- Keeps a servo lead against the outside of a robot's arm or leg, so that it can't snag.
- The lead is flat: four wires side by side, 1.1 mm thick and about 4.4 mm wide. It must slide lengthwise as the joint bends.
- The limb's surface is flat there, with two pilot holes 13 mm apart, across the lead, for 1.4 mm thread-forming screws 4 mm long. Their heads are 2.7 mm across.
- The builder fits it over a lead that already has plugs on both ends.
- Loads are tugs by hand and knocks when the robot falls. Dry rooms.
- Yearly need: 48,000.

Plugs on both ends rule out a closed ring, so this is a bridge, open toward the limb and screwed down over the lead. Unfilled PA6 gives under a knock where a glass-filled grade would be more brittle, and it moulds easily at this size.

The tunnel is 6.4 mm wide and 1.9 mm high. That leaves 0.8 mm above the lead and about 1 mm on either side, so it slides as the joint bends. Side walls are 1.2 mm and the roof 1 mm.

Two round ears, 1.2 mm thick, take the screws at 13 mm. They leave 2.8 mm of screw for the limb. The bridge stops 2.1 mm short of each screw's centre, which clears the head and the driver.

The guard stands only 2.9 mm high and its two upper edges along the lead are chamfered by 0.6 mm, so it catches little itself.

The model, in FreeCAD:

```python
"""Cable guard."""

import FreeCAD as App
import Part
from FreeCAD import Vector

HEAD_D = 4.2
SMALL_CLEAR_D = 1.6


def bore(part, points, d, z0, z1):
    """Cuts round holes in the part being built, from z0 to z1 above a plane."""
    return part.cut([Part.makeCylinder(d / 2, z1 - z0, Vector(x, y, z0)) for x, y in points])


GUARD_SPAN = 13
GUARD_W = 4.6
GUARD_EAR = 1.2
GUARD_H = 2.9

r = GUARD_W / 2
y = GUARD_SPAN / 2
slot = Part.Wire([
    Part.LineSegment(Vector(r, -y, 0), Vector(r, y, 0)).toShape(),
    Part.Arc(Vector(r, y, 0), Vector(0, y + r, 0), Vector(-r, y, 0)).toShape(),
    Part.LineSegment(Vector(-r, y, 0), Vector(-r, -y, 0)).toShape(),
    Part.Arc(Vector(-r, -y, 0), Vector(0, -y - r, 0), Vector(r, -y, 0)).toShape(),
])
guard = Part.Face(slot).extrude(Vector(0, 0, GUARD_EAR))

length = GUARD_SPAN - HEAD_D
guard = guard.fuse(Part.makeBox(GUARD_W, length, GUARD_H, Vector(-r, -length / 2, 0)))
guard = guard.removeSplitter()
top_ends = [
    e for e in guard.Edges
    if abs(e.CenterOfMass.z - GUARD_H) < 1e-4 and abs(e.CenterOfMass.x) < 1e-4
]
guard = guard.makeChamfer(0.6, top_ends)

length = GUARD_SPAN - HEAD_D - 2.4
guard = guard.cut(Part.makeBox(GUARD_W, length, GUARD_H - 1, Vector(-r, -length / 2, 0)))
guard = bore(guard, [(0, s * GUARD_SPAN / 2) for s in (1, -1)], SMALL_CLEAR_D, 0, GUARD_H)

result = guard.removeSplitter()
Part.show(result)
```
